An indoor robot, up to 116 kg loaded, brushes along door frames and furniture. Its painted steel sides need a soft strip that spares both. We need 600 a year, two per robot.

- It lies on the flat side of the shell, along the shell's lower edge.
- The flat runs 586 mm between the points where the corners begin to curve.
- At both ends it meets a rubber corner piece of half-round section, 20 mm high and 10 mm proud, whose lower side is level with the shell's edge. The joint should run on without a step.
- It sees scuffs and knocks at walking pace, and floor-cleaning water now and then.
- It is not a safety device; other means stop the robot.

The section is the same along the whole side, so I take an extruded EPDM profile and saw it to 586 mm. EPDM stands knocks and cleaning water. Outside it is a half round of 10 mm radius with a flat back, which continues the corner pieces and gives a 20 mm face to bond to the shell.

Inside it is hollow, with 2.5 mm walls. The cavity is 10 − 2 × 2.5 = 5 mm deep, so the strip can fold by that much before rubber meets rubber. A solid strip would be stiffer and use about half as much rubber again.

It will not absorb a real collision: 116 kg at 2 m/s carries 232 J, far beyond 5 mm of soft travel. That is acceptable for a part meant to prevent scuffs.

CAD program (FreeCAD, mm):

```python
"""Side bumper."""

import math

import FreeCAD as App
import Part
from FreeCAD import Vector

SHELL_L = 686
CORNER = 50
CORNER_X = SHELL_L / 2 - CORNER
BUMPER_R, BUMPER_WALL = 10, 2.5  # extruded lengths between pressed corners

length = 2 * CORNER_X


def round_face(radius, back):
    """Part of a disc in front of a flat back at x = back."""
    y = math.sqrt(radius**2 - back**2)
    low, high = Vector(back, -y, -length / 2), Vector(back, y, -length / 2)
    arc = Part.Arc(low, Vector(radius, 0, -length / 2), high).toShape()
    flat = Part.LineSegment(high, low).toShape()
    return Part.Face(Part.Wire([arc, flat]))


def bumper_section():
    """Half round, with its flat back on the y axis."""
    outer = round_face(BUMPER_R, 0)
    inner = round_face(BUMPER_R - BUMPER_WALL, BUMPER_WALL)
    return outer.cut(inner)


bumper = bumper_section().extrude(Vector(0, 0, length))

result = bumper
Part.show(result)
```
